- Job: hold the upper ends of a drone's two front arm hinges and tie them together across the body.
- Datum: midway between the hinge axes; x sideways, y rearward. The axes are upright at x ±38, y 0.
- At each axis a steel cam lies on top of the part. Its 9.46 mm boss passes down through the part into the arm, and two M2 countersunk screws hold it at x ±34.8, y -7.1 and x ±30.2, y -0.3.
- Four plastic posts below, with pilots for 2.2 mm tapping screws, stand at x ±26.5, y 5.5 and x ±27.5, y -20.
- The arms' top faces turn 4.5 mm below the cams' seat; stay clear of them.
- Worst load, a hard landing: each boss is pushed with 290 N, 266 N of it inward, 5.75 mm below the cams' seat.
- Dry, inside the body. 20,000 a year.

Both bosses push inward at once, so a single plate lets the two forces meet in metal instead of in the plastic posts. I stamp it flat from 5052-H32 and tap the four M2 holes for the cam screws.

The plate is 92 mm wide. Between the hinges it is a strip 12 mm wide, and two feet reach forward to the front posts. The bosses get 9.5 mm holes, the post screws 2.5 mm ones.

Thickness follows from the landing. In the 12 x 2.5 strip, 266 N gives 9 MPa of compression. The strip's middle lies 3 mm behind the axes, which adds 13 MPa. The force acts 4.5 mm below mid-thickness, and if the strip takes all of that bending it adds 96 MPa. The sum is near 120 MPa, against a yield of about 190. A 1.5 mm sheet would yield. At 2.5 mm there are still 2 mm between the plate and the turning arms.

The model, in CadQuery:

```python
"""Hinge bridge. y counts from 26 mm behind the brief's datum, so the hinge axes stand at y = -26.
The underside lies on z = 0, the cams' seat on z = 2.5."""

import math
import cadquery as cq

CLEAR = 2.5
BRIDGE_SCREWS, BRIDGE_T = [(26.5, -20.5), (27.5, -46)], 2.5
FRONT = dict(pivot=(38, -26), heading=-24.4, fold=114.2)
CAM_SEAT = 9.5
CAM_SCREW = (7.8, 32)
DETENT = 127
PRELOAD = 5


def polar(r, angle):
    return r * math.cos(math.radians(angle)), r * math.sin(math.radians(angle))


def both(half):
    """A symmetric outline from its left half."""
    return [*half, *[(-x, y) for x, y in reversed(half) if x]]


def mirrored(spots):
    return [(side * x, y) for x, y in spots for side in (1, -1)]


def cam_screws(heading):
    """The two screws of a cam plate that points that way, from its pivot."""
    return [polar(CAM_SCREW[0], heading + turn * CAM_SCREW[1]) for turn in (1, -1)]


def cam_heading(arm):
    return arm["heading"] + math.copysign(DETENT / 2 - PRELOAD, arm["fold"]) + 180


BRIDGE = both([(20, -29), (22, -50.5), (32, -50.5), (46, -32), (46, -22.4), (38, -17)])
BRIDGE_TAPS = [(FRONT["pivot"][0] + u, FRONT["pivot"][1] + v) for u, v in cam_screws(cam_heading(FRONT))]


def at_elbow(edge):
    """The outer corners at y = -32 have the larger radius."""
    return abs(edge.Center().y + 32) < 0.01


bridge = (
    cq.Workplane("XY")
    .polyline(BRIDGE)
    .close()
    .extrude(BRIDGE_T)
    .edges("|Z")
    .filter(lambda e: not at_elbow(e))
    .fillet(3)
    .edges("|Z")
    .filter(at_elbow)
    .fillet(5)
)

bridge = (
    bridge.faces(">Z")
    .workplane(origin=(0, 0, 0))
    .pushPoints(mirrored([FRONT["pivot"]]))
    .hole(CAM_SEAT)
    .pushPoints(mirrored(BRIDGE_SCREWS))
    .hole(CLEAR)
    .pushPoints(mirrored(BRIDGE_TAPS))
    .hole(2)
)

result = bridge
```
